A drone's nose needs a lower shell that sheds rain and carries the camera gimbal. We build 100 a year for five years; it will be painted and stand in the sun.

Datum: centre line, front ends of the side beams with their 2 mm end caps, at mid-height. Sizes in mm.

- The canopy's edge lies 66 up, from 92 ahead to 51 behind, and reaches 179 to each side. Its front corners are cut: the edge runs straight from 66 out, 92 ahead, to 151 out, 38 ahead, and on to 179 out, 12 behind. Stay inside its outline.
- The front propellers' tips pass about 17 outside these cut corners, about 75 up.
- Brackets, 176 out, take M3 screws 37 behind, 38 and 56 up.
- A further M3 each side, 28 behind and 22 down, goes to the leg's fitting.
- The legs come down there, 36 thick, about 158 out at floor height.
- Four M3 gimbal dampers, on 44 × 36 centred 22 ahead, hang under the floor, whose underside is 62 down, with the radar's 2 mm bracket between. Cables pass in their middle.
- A radar cable leaves through the front, 44 down.

Gimbal and radar weigh 0.5 kg and see 3.5 g.

The load is only about 17 N, so this is a thin shell. It fills a box of 358 × 143 × 128 mm. Printing something that large costs much each time, and over 500 pieces a simple mould is the better way. ASA stands the sun and takes paint.

The wall is 2.5 mm, thinning to 1.7 mm where the front flares out, so it cools fairly evenly. The shell is open above and behind, and its sides have 1 degree of draft, so it leaves the mould straight. The rear edge leans 3.5 degrees, so that the mould's halves shut on a slope and don't scrape.

The floor lies 62 mm down with its damper holes and a 14 mm cable port, all in the mould's direction. The holes in sides and front lie across it. They are drilled in a jig, which saves slides in the tool.

Large radii of 24 mm join floor and walls and stiffen them. The floor's rear corners are cut away from 135 mm outward to let the legs through. Toward the top the shell flares out to meet the canopy's edge.

The part in build123d (millimetres):

```python
"""Nose cover. The origin lies 468 behind the brief's datum, at the same height; y points aft and z up."""

from math import cos, radians, sin, tan
from build123d import *

SKIN, DRAFT = 2.5, 1  # wall and least draft of all covers
LEG_Y = 440
NOSE_PLAN = [(0, -538), (84, -536, 100), (151, -502, 40), (178.6, -454, 40), (178.6, -417.4), (0, -417.4)]  # keeps clear of the front propellers
BROW_PLAN, BROW_Z = [(0, -560), (66, -560, 10), (151, -506, 10), (179, -456, 10), (179, -417), (0, -417)], 66  # the nose flares out to the canopy's edge
NOSE_SIDE, NOSE_BACK = BROW_PLAN[-2]
NOSE_Z = (-62, 44)
NOSE_ROUND = 24
SNOUT_Y = -546
NOSE_SCREW_Y = -431
SIDE_SCREW_Z = (38, 56, 71.5)
STAY_Z = -22
CAMERA_AT = (0, -490, -190)
GIMBAL_POSTS = [(x, y) for x in (-22, 22) for y in (-18, 18)]
CLEAR = {2.5: 2.9, 3: 3.4, 4: 4.5, 5: 5.5, 6: 6.6, 8: 8.6}
DOWN = (Align.CENTER, Align.CENTER, Align.MAX)
X, Y, Z = Vector(1, 0, 0), Vector(0, 1, 0), Vector(0, 0, 1)


def at(point, way):
    """A place whose z points along way."""
    return Plane(origin=point, z_dir=way).location


def polar(radius, angle, centre=(0, 0)):
    return centre[0] + radius * cos(radians(angle)), centre[1] + radius * sin(radians(angle))


def both_sides(half):
    """A whole outline from its right half, which starts and ends on the centre line."""
    return [*half[1:-1], *((-p[0], *p[1:]) for p in half[-2:0:-1])]


def outline(points):
    """A face through corners (x, y) or (x, y, radius)."""
    face = Face(Wire.make_polygon([p[:2] for p in points]))
    for x, y, *radius in points:
        if radius:
            face = face.fillet_2d(radius[0], [face.vertices().sort_by_distance((x, y, 0))[0]])
    return face if face.normal_at().Z > 0 else -face


def drill(places, d, depth):
    with Locations(*places):
        Cylinder(d / 2, depth, align=DOWN, mode=Mode.SUBTRACT)


def nose_body(wall):
    """The nose's outer shape, or with a wall the room inside it, open above and behind."""

    def plan(half, z):
        with BuildSketch(Plane.XY.offset(z), mode=Mode.PRIVATE) as level:
            add(outline(both_sides([(x, y + 4 * wall * (y > NOSE_BACK - 1), *radius) for x, y, *radius in half])))
            if wall:
                offset(amount=-wall, kind=Kind.INTERSECTION)
        return level.sketch

    with BuildPart() as body:
        extrude(plan(NOSE_PLAN, NOSE_Z[1]), NOSE_Z[1] - NOSE_Z[0] - wall, -Z, taper=DRAFT)
        fillet(body.edges().group_by(Axis.Z)[0].sort_by(Axis.Y)[:-1], NOSE_ROUND - wall)
        loft([plan(NOSE_PLAN, NOSE_Z[1]), plan(BROW_PLAN, BROW_Z)], ruled=True)
    return body.part


def side_wall(z):
    return NOSE_SIDE - (BROW_Z - z) * tan(radians(DRAFT))


NOSE_SIDE_SCREWS = [at((s * side_wall(z), NOSE_SCREW_Y, z), (s, 0, -tan(radians(DRAFT)))) for s in (1, -1) for z in SIDE_SCREW_Z[:2]]
STAY_SCREWS = [at((s * (side_wall(STAY_Z) + 0.03), -LEG_Y, STAY_Z), s * X) for s in (1, -1)]
NOSE_PORT_D, NOSE_PORT = 14, Pos(CAMERA_AT[0], CAMERA_AT[1], NOSE_Z[0] + 10)
NOSE_EDGE = Plane((0, NOSE_BACK, BROW_Z), z_dir=(0, *polar(1, -3.5 * DRAFT)))  # the open back leans, to shut the mould on
RADAR_PORT, RADAR_PORT_D = at((0, SNOUT_Y, -44), -Y), 14
drilled = True

with BuildPart() as nose:
    add(nose_body(0))
    add(nose_body(SKIN), mode=Mode.SUBTRACT)
    split(bisect_by=NOSE_EDGE, keep=Keep.BOTTOM)
    with BuildSketch(Plane.XY.offset(NOSE_Z[0] - 1)):
        with Locations(*((s * 175, -LEG_Y + 18) for s in (1, -1))):
            RectangleRounded(80, 100, 14)
    extrude(amount=NOSE_ROUND - 1, taper=2 * DRAFT, mode=Mode.SUBTRACT)  # for the legs
    drill([NOSE_PORT * Pos(x, y) for x, y in GIMBAL_POSTS], CLEAR[3], 12)
    drill([NOSE_PORT], NOSE_PORT_D, 12)
    if drilled:
        drill([p * Pos(0, 0, 1) for p in NOSE_SIDE_SCREWS + STAY_SCREWS], CLEAR[3], SKIN + 2)
        drill([RADAR_PORT], RADAR_PORT_D, 20)

result = nose.part
```
